Our mask aligner has a cross stage that carries mask and wafer together. The user pushes it 20 mm forward or back with the lever I need from you.

Take the pivot as datum: a 7.95 mm shoulder on the base. The drive pin stands 50 mm to its right. The ball knob's stem stands 158 mm away toward the front left, 135° from the pin. Both have M6 x 0.75 studs, 4.8 mm long including a 1.5 mm undercut at the root, and the stem has an 18 mm flange.

The lever swings 23.6° each way in a gap 7 mm high, under a plate with a 22 mm hole round the pivot. The pivot's shoulder is 8 mm long. On it the lever turns between two bronze washers 1 mm thick and 18 mm across. A wave washer and a shim over the upper one take 1 mm more, and take up the play. The pin meets the stage 31 mm above the lever. Allow for a 50 N push at the knob with the stage against its stop.

It works in a clean room at 20 to 25 °C and is handled daily. We build 30 a year.

Pivot, pin and knob all sit on one flat piece, so the outline is cut by laser from plate. Only the 8 mm pivot bore is reamed, and two M6 x 0.75 holes are tapped. The plate is 5 mm thick, which is what the bronze washers, wave washer and shim leave of the 8 mm shoulder: 8 - 2 - 1 = 5 mm. In the 7 mm gap it then has 1 mm of air above and below.

The arms are 14 mm wide. The eyes at pivot and knob are 18 mm, so that washers and stem flange bear on their full face. With arms of 158 and 50 mm, the knob moves about 65 mm for 20 mm of stage, which makes small moves easy.

At the stop the pin's arm shortens to 50 × cos 23.6° = 45.8 mm, so the pin carries 50 × 158 / 45.8 = 172 N. Acting 31 mm up, that is 5.3 N m on a thread that grips over 3.3 mm at most. I therefore use 42CrMo4, bought heat treated, instead of mild plate. Chrome plating keeps it from rusting under fingers.

CAD program (build123d, mm):

```python
"""Y lever. The origin is on the pivot's axis, at the lever's underside. x points to the knob, so the pin lies at 135 degrees here, not to the right."""

from math import cos, radians, sin
from build123d import *

LEVER_T = 5
LEVER_W = 14
Y_LEVER_ANGLE = -135
Y_LEVER_L = 158
Y_LEVER_ARM = 50
X, Y, Z = Vector(1, 0, 0), Vector(0, 1, 0), Vector(0, 0, 1)
ADD = Mode.ADD
CUT = Mode.SUBTRACT
SKETCH_PLANES = {"X": (Plane.YZ, X), "Y": (Plane.XZ, Y), "Z": (Plane.XY, Z)}
HERE = Location()


def span(size):
    """From and to: a single number is a width about zero."""
    return tuple(sorted(size)) if isinstance(size, (tuple, list, range)) else (-size / 2, size / 2)


def point(place, *xyz):
    return (place * Pos(*xyz)).position


def heading(place, way):
    return point(place, way) - place.position


def polar(radius, angle):
    return radius * cos(radians(angle)), radius * sin(radians(angle))


def pull(sketch, axis, length, mode, at):
    plane, way = SKETCH_PLANES[axis]
    start, end = span(length)
    extrude(at * Pos(way * start) * (plane * sketch), amount=end - start, dir=heading(at, way), mode=mode)


def rods(axis, d, spots, length, mode=ADD, at=HERE):
    """A pattern of circles."""
    with BuildSketch(mode=Mode.PRIVATE) as profile, Locations(*spots):
        Circle(d / 2)
    pull(profile.sketch, axis, length, mode, at)


def drill(axis, d, spots, length, at=HERE):
    rods(axis, d, spots, length, CUT, at)


def slots(axis, overall, width, spots, length, angle=0, mode=CUT, at=HERE):
    with BuildSketch(mode=Mode.PRIVATE) as profile, Locations(*spots):
        SlotOverall(overall, width, rotation=angle)
    pull(profile.sketch, axis, length, mode, at)


Y_LEVER_CRANK = polar(Y_LEVER_ARM, -Y_LEVER_ANGLE)


def lever(length, pin):
    slots("Z", length + LEVER_W, LEVER_W, [(length / 2, 0)], (0, LEVER_T), mode=ADD)
    rods("Z", 18, [(0, 0), (length, 0)], (0, LEVER_T))
    drill("Z", 8, [(0, 0)], (0, LEVER_T))
    drill("Z", 6, [(length, 0), pin], (0, LEVER_T))


with BuildPart() as part:
    slots("Z", Y_LEVER_ARM + LEVER_W, LEVER_W, [(Y_LEVER_ARM / 2, 0)], (0, LEVER_T), mode=ADD, at=Rot(0, 0, -Y_LEVER_ANGLE))
    lever(Y_LEVER_L, Y_LEVER_CRANK)

result = part.part
```
